- One pin for three jobs in an aircraft's landing gear: wheel axle, pivot of a swinging arm, and damper pin.
- In each place it stands between two parallel plates whose inner faces are 128 apart. M10 screws come through the plates on its axis.
- Pivot: turns in plastic bushes of 20.08 bore.
- Wheel: bearing rings of 20 bore.
- Damper: an eye 24 wide, of 20 bore, in the middle of the span.
- Worst load: a main damper at the end of its stroke, 13 kN on that eye.
- Outdoors, on wet grass, with no regular greasing.
- 432 a year.

The damper sets the strength. With 13 kN over the middle 24 mm of a 128 mm span, bending is 13 × (32 - 3) = 377 N m. A 20 mm pin has a section modulus of 780 mm³, so it sees about 480 MPa. Plain structural steel would bend. Stainless 420, hardened to 45 HRC, carries it, resists rust and gives the plastic bushes a hard surface.

The pin is turned from bar, tapped M10 from both ends, hardened and then ground to 19.96 mm. That slides through the 20 mm bearing rings and leaves 0.12 mm in the bushes.

It is 128 mm long, so the screws clamp the plates against its end faces and the pair becomes a frame. The threaded holes go 22 mm deep and stay clear of the middle, where bending is greatest. Chamfers of 1 mm lead it into the bushes.

The model, in CadQuery:

```python
"""Gear pin."""

import cadquery as cq

ARM_GAP = 128
PIN_D = 20
PIN_PLAY = 0.04
PIN_THREAD = (10, 22)

result = (
    cq.Workplane("XY")
    .circle((PIN_D - PIN_PLAY) / 2)
    .extrude(ARM_GAP)
    .faces("<Z or >Z")
    .edges()
    .chamfer(1)
    .faces(">Z")
    .workplane(origin=(0, 0, ARM_GAP))
    .hole(*PIN_THREAD)
    .faces("<Z")
    .workplane(origin=(0, 0, 0))
    .hole(*PIN_THREAD)
)
```
